Staff must reach a vehicle's main switch in seconds and without tools. This cover closes the opening in front of it. Lengths are from the wheel axle toward the rear, heights from the floor.
- Steel side wall: its outer face is 4 mm inside the body's outline. It is flat to 292 mm, then follows a corner of 156 mm outside radius.
- Opening in the wall: 200 to 285 mm, and 152 to 210 mm up.
- The wall is also cut away for a finger, 28 mm either side of 188.6 mm and 14 mm either side of a height of 196 mm.
- The surrounding panel ends at 187 mm and at a height of 132 mm. The top cover starts at 232 mm. The rear cover meets this part 50° round the corner.
- It must lie level with the panels and stay on over door thresholds.
- 300 a year.

Tool-free opening and a steel wall behind suggest magnets, with no hinge or latch to break. Four pockets, 10.2 mm wide and 2 mm deep, are routed in the back for 10 x 2 mm magnets. They lie at 205 and 278 mm, 142 and 221 mm up: on the flat of the wall, and just clear of its opening, so each has steel behind it. ABS 4 mm thick keeps 2 mm in front of the pockets and brings the face level with the panels.

The sheet is cut out on the same router, since ABS melts under a laser and gives off hydrogen cyanide, then bent hot over a form to follow the corner. It starts at 188.6 mm and 133.6 mm up, which leaves a 1.6 mm gap to the panel.

For opening, the front edge has a rounded notch, 16 mm deep and 24 mm high, over the wall's cut-out. A finger goes in, hooks behind the sheet and pulls it off.

CAD program (CadQuery, mm):

```python
"""Hatch."""

import math
import cadquery as cq


def sin(degrees):
    return math.sin(math.radians(degrees))


def cos(degrees):
    return math.cos(math.radians(degrees))


def polar(radius, degrees):
    return radius * cos(degrees), radius * sin(degrees)


def grid(xs, ys):
    return [(x, y) for x in xs for y in ys]


PANEL = 4
END_R, HALF_WIDTH, CORNER_R = 500, 335, 160  # the ends are arcs about the turning centre
ROLL_FLAT = 6  # straight between two rolled arcs
END_ANGLE = math.degrees(math.asin((HALF_WIDTH - CORNER_R) / math.hypot(END_R - CORNER_R, ROLL_FLAT)) - math.atan2(ROLL_FLAT, END_R - CORNER_R))
CORNER = ((END_R - CORNER_R) * cos(END_ANGLE) - ROLL_FLAT * sin(END_ANGLE), HALF_WIDTH - CORNER_R)
WALL_TOP = 232
SEAM = 0.8
PANEL_END = 140
HATCH_X, HATCH_Z, HATCH_NOTCH_Z, HATCH_NOTCH = -187, 132, 196, (16, 24)  # the finger notch's depth and height
MAGNET_HOLE = 10.2
MAGNET_T = 2
MAGNETS = grid((-205, -278), (142, 221))


def on_corner(inset, angle):
    """The point on the rear right corner where the skin, inset, faces angle."""
    x, y = polar(CORNER_R - inset, angle)
    return x - CORNER[0], y - CORNER[1]


def seam_angle(inset):
    """Where the corner meets the seam, half a gap from the side panel's end."""
    return -PANEL_END + math.degrees(math.asin(SEAM / 2 / (CORNER_R - inset)))


front = HATCH_X - 2 * SEAM
bottom = HATCH_Z + 2 * SEAM

hatch = (
    cq.Workplane("XY", origin=(0, 0, bottom))
    .moveTo(front, -HALF_WIDTH)
    .lineTo(-CORNER[0], -HALF_WIDTH)
    .threePointArc(on_corner(0, -115), on_corner(0, seam_angle(0)))
    .lineTo(*on_corner(PANEL, seam_angle(PANEL)))
    .threePointArc(on_corner(PANEL, -115), (-CORNER[0], PANEL - HALF_WIDTH))
    .lineTo(front, PANEL - HALF_WIDTH)
    .close()
    .extrude(WALL_TOP - bottom)
)

notch = (
    cq.Workplane("XZ", origin=(front, -HALF_WIDTH, HATCH_NOTCH_Z))
    .slot2D(2 * HATCH_NOTCH[0], HATCH_NOTCH[1])
    .extrude(-PANEL)
)

magnets = (
    cq.Workplane("XZ", origin=(0, PANEL - HALF_WIDTH, 0))
    .pushPoints(MAGNETS)
    .circle(MAGNET_HOLE / 2)
    .extrude(MAGNET_T)
)

result = hatch.cut(notch).cut(magnets)
```
